Needed: 50,000 toothed bars a year, each linking the two handles of a crimper so that they cannot open in mid-crimp. The bar slides in a guide whose opening is 2.8 mm by 7 mm, from x = 1 to 8, with its mouth at y = 0 and y negative inward. A 3 mm lever pin holds its outer end at (-5.3, 17.1) when the tool is latched nearly shut. From there the bar goes 2.7 mm further in to the end of the crimp, and 28 mm out when the tool opens, where it must be clear of the pawl but still guided. The pawl turns about (11.4, -28.2), with a beak 5.25 mm long and 1.6 mm wide that locks at 45°. It may swing free only just after the crimp's end. Locked, the bar is pulled with 310 N. The guide ends at y = -49.

The bar is 2.5 mm C45, 6.6 mm wide, which leaves 0.15 mm on each face and 0.2 mm on each edge in the guide. The outline is fine-blanked. The teeth are too fine to blank, so a cutter mills them across the edge before hardening to 46 HRC and blackening.

Ten square V gaps at 1.4 mm pitch match the beak's 45°, so a pull pushes straight along the beak. After the last gap comes a 1.5 mm land. The tilted beak's tip leaves it after about 2.9 mm of travel, just past the 2.7 mm at which the crimp ends.

Beyond the land a notch runs down to x = 5.75. That is 0.4 mm more than the beak's reach, so the pawl can straighten and swing over. The inner end, at y = -45.5, draws out to about -17.6 when open: clear of the pawl and still in the guide. The outer end curves to an eye of 3.2 mm in a boss of 4.8 mm radius.

CAD program (CadQuery, mm):

```python
"""Ratchet bar."""

import cadquery as cq

PIN_X = 20.5
PIVOT_Y = 20.7
PLAY = 0.1
AJAR = 1.5
HANDLE = cq.Location((5.75, -40, 0), (0, 0, 1), 6.25)
BAR_PIN_AT = (7.2, -1.5)
RATCHET_PIN_D = 3
RATCHET = cq.Location((-7.1, -57.1, 0), (0, 0, 1), 7.75)
BAR_T, BAR_X, BAR_END = 2.5, (1.2, 7.8), -45.5
RACK_PITCH, RACK_TEETH, RACK_LAND = 1.4, 10, 1.5
PAWL_AT = (11.4, -28.2)
PAWL_REACH = 5.25
PAWL_W = 1.6
PAWL_TILT = 45
FLIP = cq.Location((0, 0, 0), (0, 1, 0), 180)
RIGHT = cq.Location((PIN_X, PIVOT_Y, 0), (0, 0, 1), AJAR) * cq.Location((-PIN_X, -PIVOT_Y, 0))
LEFT = FLIP * RIGHT
BAR_PIN = LEFT * HANDLE * cq.Location((*BAR_PIN_AT, 0))
BAR_EYE = (RATCHET.inverse * BAR_PIN).toTuple()[0][:2]
PAWL = cq.Location((*PAWL_AT, 0), (0, 0, 1), PAWL_TILT)
RACK_Y = (PAWL * cq.Location((-PAWL_REACH, PAWL_W / 2, 0))).toTuple()[0][1]  # the last tooth gap, in which the pawl sits


def shape(thickness, *corners):
    """A polygonal plate; a corner's third number rounds it."""
    plate = cq.Workplane("XY").polyline([c[:2] for c in corners]).close().extrude(thickness)
    for x, y, radius in (c for c in corners if len(c) == 3):
        corner = cq.selectors.NearestToPointSelector((x, y, thickness / 2))
        plate = plate.edges("|Z").edges(corner).fillet(radius)
    return plate


def bar():
    # Beyond the land a notch lets the pawl swing over
    (x0, x1), (x, y) = BAR_X, BAR_EYE
    first = RACK_Y - (RACK_TEETH - 0.5) * RACK_PITCH
    last = RACK_Y + RACK_PITCH / 2 + RACK_LAND
    floor = PAWL_AT[0] - PAWL_REACH - 0.4

    rack = []
    for k in reversed(range(RACK_TEETH)):
        gap_y = RACK_Y - k * RACK_PITCH
        rack += [(x1 - RACK_PITCH / 2, gap_y), (x1, gap_y + RACK_PITCH / 2)]

    plate = shape(
        BAR_T,
        (x0, BAR_END, 1), (x1 - 0.7, BAR_END), (x1, first), *rack, (x1, last),
        (floor, last + 0.6, 0.6), (floor, last + 7, 1), (x1, last + 9, 1),
        (x1, 15, 9), (x + 1.5, y + 4.55), (x - 2.4, y - 4.15), (x0, 8.8, 1.5),
    )
    eye = cq.Workplane("XY").center(x, y).circle(4.8).extrude(BAR_T)
    hole = cq.Workplane("XY").center(x, y).circle(RATCHET_PIN_D / 2 + PLAY).extrude(BAR_T)
    return plate.union(eye).cut(hole)


result = bar()
```
